Two microphones on one small board listen through pinholes in the front of a robot's cone-shaped shell. Design the piece that holds this board and presses its two foam rings on to their seats in the shell, from 1.5 mm down to 1 mm.

Heights are from the counter, other distances from the shell's upright axis. The board is 39 x 13 x 0.8 mm with one hole, for a 2.2 mm screw, at its centre. The centre of its back lies 37.9 mm forward at 124.0 mm height, and the board leans back 16° like the wall. The microphones sit on its back, 16.65 mm to each side, and a plug 6.6 mm to the left; all must stay free.

The shell offers two bosses that end at 117.5 mm height, 29.5 mm forward and 29.5 mm to each side, for 2.2 mm screws from below. At that height its inside radius is 46.4 mm. 500 a year.

The screws pull upward while the seats lean by 16°, so I let the slope do the pressing. As the holder rises, the board moves toward the wall, and the last 1.8 mm of rise closes the foam by 0.5 mm (0.5 / sin 16°). No screw has to point at the wall.

The holder is an ABS moulding. A bar 2.5 mm thick and 7 mm wide spans the two bosses. A plate in front of it carries a 4.2 mm post at the middle and a 1.4 mm rib 10.8 mm to each side, all cut off along the board's back. The post takes the board's screw and the ribs stop it from rocking. The plug fits between post and rib, and the microphones lie outside the ribs.

Everything draws straight up except the post's slanted 1.7 mm hole, which is drilled in a jig.

The model, in CadQuery:

```python
"""Microphone holder."""

from math import cos, radians, sin, tan
import cadquery as cq

least_draft = 0.6
small_pilot = 1.7
small_clear = 2.6
rib_t = 1.4
foot_d = 158
crease_z = 13
cone_angle = 16
mic_z = 127.5
mic_seat = 6.9
mic_mesh_t = 0.2
mic_board = (39, 13, 0.8)
mic_port_y = 3.1
mic_rib_x = 10.8
mic_holder_z, mic_holder_t, mic_screws = 117.5, 2.5, [(-29.5, -29.5), (29.5, -29.5)]
foam_fitted = 1


def polar(r, angle):
    return r * cos(radians(angle)), r * sin(radians(angle))


def cone_r(z):
    return foot_d / 2 - (z - crease_z) * tan(radians(cone_angle))


def on_cone(z):
    """The plane that touches the cone's front at this height."""
    return cq.Plane(origin=(0, -cone_r(z), z), xDir=(1, 0, 0), normal=(0, *polar(1, 180 - cone_angle)))


def offset(plane, y, z):
    """The same plane, moved along its own y and normal."""
    return cq.Plane(origin=plane.toWorldCoords((0, y, z)), xDir=plane.xDir, normal=plane.zDir)


MICS = offset(on_cone(mic_z), mic_seat * tan(radians(cone_angle)) - mic_port_y, -mic_seat - foam_fitted - mic_mesh_t)  # the board's outer face


def blade(size, tip, root, spot=(0, 0), draft=least_draft):
    """A moulded rib, block or slot: of this size at its tip, it grows by its draft toward its root."""
    more = abs(root - tip) * tan(radians(draft))
    return (
        cq.Workplane("XY", origin=(*spot, root))
        .rect(size[0] + 2 * more, size[1] + 2 * more)
        .workplane(offset=tip - root)
        .rect(*size)
        .loft(ruled=True)
    )


drilled = True

# A bar with a post and two ribs for the board; screwed up into the cone, it wedges the gaskets on to their seats
seat, (end, bar_y), under = offset(MICS, 0, -mic_board[2]), mic_screws[1], mic_holder_z - mic_holder_t
top, front = mic_holder_z + mic_board[1] - 2, seat.toWorldCoords((0, -mic_board[1] / 2, 0)).y - 2
middle_y = (bar_y + front) / 2

ribs = blade((4.2, bar_y - front), top, mic_holder_z, (0, middle_y))
for x in (-mic_rib_x, mic_rib_x):
    ribs = ribs.union(blade((rib_t, bar_y - front), top, mic_holder_z, (x, middle_y)))
ribs = ribs.cut(cq.Workplane(seat).rect(100, 100).extrude(50))

bar = cq.Workplane("XY", origin=(0, bar_y, under)).slot2D(2 * end + 7, 7).extrude(mic_holder_t)
pad = (
    cq.Workplane("XY", origin=(0, middle_y, under))
    .rect(2 * mic_rib_x + 5, bar_y - front)
    .extrude(mic_holder_t)
    .edges("|Z")
    .fillet(2)
)
screw_holes = (
    cq.Workplane("XY", origin=(0, 0, under))
    .pushPoints(mic_screws)
    .circle(small_clear / 2)
    .extrude(mic_holder_t)
)
part = bar.union(pad).union(ribs).cut(screw_holes)
if drilled:
    part = part.cut(cq.Workplane(seat).circle(small_pilot / 2).extrude(-12))

result = part
```
